- Guides an easel's sliding crossbar on its mast and keeps it level; sits behind the bar.
- Datum: the clamping bolt's axis, at the crossbar's back face.
- Crossbar: 500 mm long, 16 thick; covers the datum from 37 mm below to 11 above.
- Mast: pine, 50 mm wide, 16 thick; its front face is 5 mm behind the datum.
- Clamping: an M5 bolt with about 550 N of pull squeezes the mast against this part.
- Travel: two rails cross the mast 660 mm apart, face to face, and stop the part; at least 500 mm of travel is needed.
- Load: 100 N down at one end of the crossbar, a twist of 25 N·m about the bolt.
- The mast swells in damp summers, and the part must still slide.
- 20,000 a year.

Length along the mast is a trade between travel and guidance. At 100 mm the part keeps 560 mm of travel, and the 25 N·m twist becomes a pair of 250 N forces at the cheeks' ends. Its housing is 50.6 mm wide. That 0.6 mm of play lets the mast swell, yet holds the bar within 0.34 degrees of level. The price is that it jams when the bar is lifted by one end.

I choose beech, because the cheeks rub on the mast and take those forces on small areas. The block is 15 mm thick: a 5 mm web fills the gap in front of the mast, and cheeks 10 mm deep reach along its sides. The grain runs across the mast, so that forces spreading the cheeks pull the thin web along its grain.

It is sawn to length and cut from the back. Glue and two 3 × 25 mm countersunk screws, one through each cheek, fix it to the bar.

The part in CadQuery (millimetres):

```python
"""Tray saddle. Beech: straddles the mast and keeps the tray level. About the bolt, with its front on x = 0."""

import cadquery as cq

LEG_D = 28
SWELL = 0.6  # play in the housing, so that the mast can swell
MAST_X = 7
MAST_T = 16
MAST_W = 50
SADDLE_L, SADDLE_H, SADDLE_T, SADDLE_SCREW_Y = 100, 100, 15, 38
SCREW_D = 3
SCREW_HOLE = 3.3
M5_HOLE = 5.5
MAST_FRONT = MAST_X + MAST_T
TRAY_X = LEG_D  # the crossbar lies on the easel's front legs, 28 deep; this and MAST_X are measured from the legs' backs
SADDLE_WEB = TRAY_X - MAST_FRONT
SADDLE_YS = (-SADDLE_SCREW_Y, SADDLE_SCREW_Y)

mast_slot = cq.Workplane("XY").box(SADDLE_T, MAST_W + SWELL, SADDLE_H).translate((-SADDLE_WEB - SADDLE_T / 2, 0, 0))

saddle = (
    cq.Workplane("XY")
    .box(SADDLE_T, SADDLE_L, SADDLE_H)
    .translate((-SADDLE_T / 2, 0, 0))
    .cut(mast_slot)
    .faces(">X")
    .workplane(origin=(0, 0, 0))
    .hole(M5_HOLE)
    .faces("<X")
    .workplane(origin=(0, 0, 0))
    .pushPoints([(y, 0) for y in SADDLE_YS])
    .cskHole(SCREW_HOLE, 2 * SCREW_D, 90)
)

result = saddle
```
